- Covers the cable connector and pulley lid on top of a robot arm's elbow.
- Datum: a point on the arm's flat top, x along the arm, y across.
- Under it: a connector reaching 22 mm up, 36 × 72 mm, centred at x = −25; a 2 mm lid, 124 × 84 mm, centred at x = +17; two rubber grommets reaching out to x = −100 and y = ±44.5.
- The flat top is 100 mm wide and ends at x = +124.
- Four M4 threads at x = ±112.5, y = ±16.
- Keeps out fingers and a 1 mm wire (IP40); removed at each belt change.
- It gets knocked by passing trays, and carries nothing else.
- 200 a year.

What lies underneath sets the inside. Its 89 mm width equals that over the grommets, its 203 mm length takes them in with 1.5 mm to spare, and its 23.5 mm height clears the connector by 1.5 mm. With 1.5 mm sheet that makes a hood of 206 × 92 × 25 mm, which still sits on the arm's flat.

The sides have no room for flanges, so the screws go at the ends, through two tabs 54 mm wide and 16 mm long. The front one stops 5 mm short of the arm's end. All four screws can be reached from above with the hood in place.

The hood is one DC01 blank, laser cut and bent: tabs first, then ends and sides. At 200 a year, a drawing tool would not pay. Small reliefs at the corners keep the bends from tearing into each other, and paint protects the sheet.

Walls no longer than their bends would miss IP40: the four upright corners would be open by 2.5 mm, and end walls that stop where the tabs' bends begin would leave 3 mm above the arm on both sides of each tab. So the end walls run down to the arm, parted from the tabs by slits of 0.5 mm. Below their bends, the ends are 92 mm wide and the sides 202 mm long, which leaves a seam of 0.5 mm at each corner. It is welded shut, together with the 3 × 3.5 mm relief above it, and ground flush before painting.

The part in CadQuery (millimetres):

```python
"""Elbow cover."""

import cadquery as cq

CLEAR = {3: 3.4, 4: 4.5, 5: 5.5, 6: 6.6, 8: 9, 10: 11, 12: 13.5, 20: 22}

COVER_T = 1.5
COVER_RELIEF = 0.5
ELBOW_COVER = (206, 92, 25)
COVER_TAB = (16, 54)
COVER_SCREW = (112.5, 16)

STANDING = (True, True, False)


def channel(length, width, height, thickness):
    """Sheet bent into a channel along X, open below, with an inside radius of one thickness."""
    outside = (
        cq.Workplane("XY")
        .box(length, width, height, centered=STANDING)
        .edges("|X and >Z")
        .fillet(2 * thickness)
    )
    inside = (
        cq.Workplane("XY")
        .box(length, width - 2 * thickness, height - thickness, centered=STANDING)
        .edges("|X and >Z")
        .fillet(thickness)
    )
    return outside.cut(inside)


(length, width, height), t = ELBOW_COVER, COVER_T
x, y, wall = (length - t) / 2, (width - t) / 2, height - 2 * t  # the walls are flat up to their bends

sides = channel(length - 4 * t, width, height, t)
ends = (
    channel(width - 4 * t - 2 * COVER_RELIEF, length, height - 2 * t, t)
    .rotate((0, 0, 0), (0, 0, 1), 90)
    .translate((0, 0, 2 * t))
)
piece = sides.union(ends)

# Below their bends, ends and sides leave only a seam at each corner; it is welded shut with the relief above it, and the weld is left undrawn
end_walls = cq.Workplane("XY").rarray(2 * x, 1, 2, 1).box(t, width, wall, centered=STANDING)
side_walls = (
    cq.Workplane("XY")
    .rarray(1, 2 * y, 1, 2)
    .box(length - 2 * t - 2 * COVER_RELIEF, t, wall, centered=STANDING)
)
piece = piece.union(end_walls).union(side_walls)

# Room for the tabs, with a slit on each side that reaches past their bends
slits = (
    cq.Workplane("XY")
    .rarray(2 * x, 1, 2, 1)
    .box(2 * t, COVER_TAB[1] + 2 * COVER_RELIEF, 3 * t, centered=STANDING)
)
piece = piece.cut(slits)

face, tip = length / 2, length / 2 + COVER_TAB[0]
tab = (
    cq.Workplane("XZ")
    .moveTo(face - t, 4 * t)
    .lineTo(face - t, 2 * t)
    .tangentArcPoint((face + t, 0), relative=False)
    .lineTo(tip, 0)
    .lineTo(tip, t)
    .lineTo(face + t, t)
    .tangentArcPoint((face, 2 * t), relative=False)
    .lineTo(face, 4 * t)
    .close()
    .extrude(COVER_TAB[1] / 2, both=True)
)
piece = piece.union(tab).union(tab.mirror("YZ"))

screw_holes = (
    cq.Workplane("XY")
    .rarray(2 * COVER_SCREW[0], 2 * COVER_SCREW[1], 2, 2)
    .circle(CLEAR[4] / 2)
    .extrude(COVER_T)
)
result = piece.cut(screw_holes)
```
